An arm of the drone folds at a hinge, and this part keeps it straight in flight. A gloved hand must lock and free it without tools, and vibration must not loosen it. Measured from the hinge axis, outboard positive:

- The hinge's fixed half is 37.6 mm across and reaches +14.8 mm. All of it must be uncovered before the arm can fold.
- At -24 mm a fixed collar, 47 mm outside, has a conical seat: 43 mm at its mouth, narrowing inboard at 30 degrees to the axis.
- The moving half is 37.85 mm across up to +34.5 mm, then has an M36 x 1.5 male thread from +38 to +50 mm. Twelve dimples of 1.1 mm ring it at +24 mm.
- Beyond it lies a 30 mm tube, free for 260 mm.

Thrust of 89 N acts at +385 mm. Rain and grit are normal.

The part must bridge the hinge, centre itself and come off by hand. A plain threaded tube does the first two, but for the third it needs a grip. It is turned from 6061-T6 tube and hard anodised against wear.

- **Length:** 76.5 mm, from the nose in the conical seat to the end of the male thread. Tightening pushes the 30 degree nose into the seat, which takes out the play and draws the arm straight.
- **Bore:** 38 mm, to slide over both halves. The M36 x 1.5 thread sits only at the outer end. Within eight turns it lets go, and the sleeve slides out along the 30 mm tube.
- **Wall:** 2.5 mm at the 43 mm neck. Bending there is 89 x 409 / 3,045 = 12 MPa. Further out the sleeve is 45 mm, with a 47 mm band between.
- **Against loosening:** three M3 holes at 120 degrees take ball plungers, which drop into the dimples at +24 mm. The thicker wall there gives their threads more depth.
- **Grip:** on an outside that is smooth all round, a wet or gritty glove can slip when locking or freeing the arm. The 45 mm part therefore has twelve lengthwise flutes, from +8 mm to the outer end, milled 1 mm deep with a 6 mm ball cutter before anodising. They are spaced at 30 degrees, the first 15 degrees from a plunger, so that the plungers stay on full wall; under the flutes 3.5 - 1 = 2.5 mm is left, as at the neck.

The model, in build123d:

```python
"""Lock sleeve."""

from math import radians, tan
from build123d import *

LEAD_IN = 0.5
FORK_END = -30
BARREL_D = 38
COLLAR_D = 47
COLLAR_T = 6
SLEEVE_L, SLEEVE_D, SLEEVE_NECK_D, SLEEVE_NECK_L = 74, 45, 43, 22
SLEEVE_START = FORK_END + COLLAR_T
SLEEVE_END = SLEEVE_START + SLEEVE_L
LOCK_THREAD = 36
LOCK_THREAD_L = 12
CONE_L = 2.5
CONE_ANGLE = 30
PLUNGER_X = 24
PLUNGERS = (0, 120, -120)
FLUTE_D, FLUTE_DEPTH, FLUTE_X = 6, 1, 10.25  # the ball cutter goes in at FLUTE_X, and its flute begins at +8
FLUTES = range(15, 360, 30)  # each plunger sits midway between two flutes, on the full wall
CUT = Mode.SUBTRACT


def rods(d, spots, z0, z1, mode=Mode.ADD, on=Plane.XY):
    """A pattern of round bosses or holes."""
    with BuildSketch(on.offset(z0)) as s:
        with Locations(*spots):
            Circle(d / 2)
    extrude(s.sketch, z1 - z0, dir=on.z_dir, mode=mode)


def outline(points, on=Plane.XY):
    """A polygon; a third number rounds that corner."""
    with BuildSketch(on) as s:
        with BuildLine():
            Polyline(*[point[:2] for point in points], close=True)
        make_face()
        for x, y, r in [point for point in points if len(point) == 3]:
            fillet(s.vertices().sort_by_distance((x, y, 0))[0], r)
    return s.sketch


def turned(profile, axis=Axis.Z, mode=Mode.ADD):
    """A revolve of (diameter, place along the axis) points."""
    points = [(d / 2, at, *r) if axis == Axis.Z else (at, d / 2, *r) for d, at, *r in profile]
    revolve(outline(points, Plane.XZ), axis, mode=mode)


CONE_TAPER = 2 * tan(radians(CONE_ANGLE))
SLEEVE_BAND = SLEEVE_START + SLEEVE_NECK_L
SLEEVE_NOSE = SLEEVE_START - CONE_L
SLEEVE_OUTSIDE = [(SLEEVE_NECK_D - CONE_L * CONE_TAPER, SLEEVE_NOSE), (SLEEVE_NECK_D, SLEEVE_START), (SLEEVE_NECK_D, SLEEVE_BAND), (COLLAR_D - 1, SLEEVE_BAND), (COLLAR_D, SLEEVE_BAND + 0.5),
                  (COLLAR_D, SLEEVE_BAND + 7), (SLEEVE_D, SLEEVE_BAND + 8), (SLEEVE_D, SLEEVE_END - 1.5), (SLEEVE_D - 3, SLEEVE_END)]
SLEEVE_INSIDE = [(BARREL_D + 2 * LEAD_IN, SLEEVE_NOSE), (BARREL_D, SLEEVE_NOSE + LEAD_IN), (BARREL_D, SLEEVE_END - LOCK_THREAD_L), (LOCK_THREAD, SLEEVE_END - LOCK_THREAD_L + 1), (LOCK_THREAD, SLEEVE_END)]

with BuildPart() as flute:  # the ball cutter's way, drawn on the x axis
    with BuildSketch(Plane.XZ) as s:
        with BuildLine():
            CenterArc((FLUTE_X, 0), FLUTE_D / 2, 90, 90)
            Polyline((FLUTE_X, FLUTE_D / 2), (SLEEVE_END + 1, FLUTE_D / 2), (SLEEVE_END + 1, 0), (FLUTE_X - FLUTE_D / 2, 0))
        make_face()
    revolve(s.sketch, Axis.X)

with BuildPart() as p:
    turned(SLEEVE_OUTSIDE + SLEEVE_INSIDE[::-1], Axis.X)
    for angle in PLUNGERS:
        rods(3, [(PLUNGER_X, 0)], 0, COLLAR_D, CUT, Plane.XY.rotated((angle, 0, 0)))
    for angle in FLUTES:  # grip for a wet glove
        add(Rot(angle, 0, 0) * Pos(0, 0, SLEEVE_D / 2 - FLUTE_DEPTH + FLUTE_D / 2) * flute.part, mode=CUT)

result = p.part
```
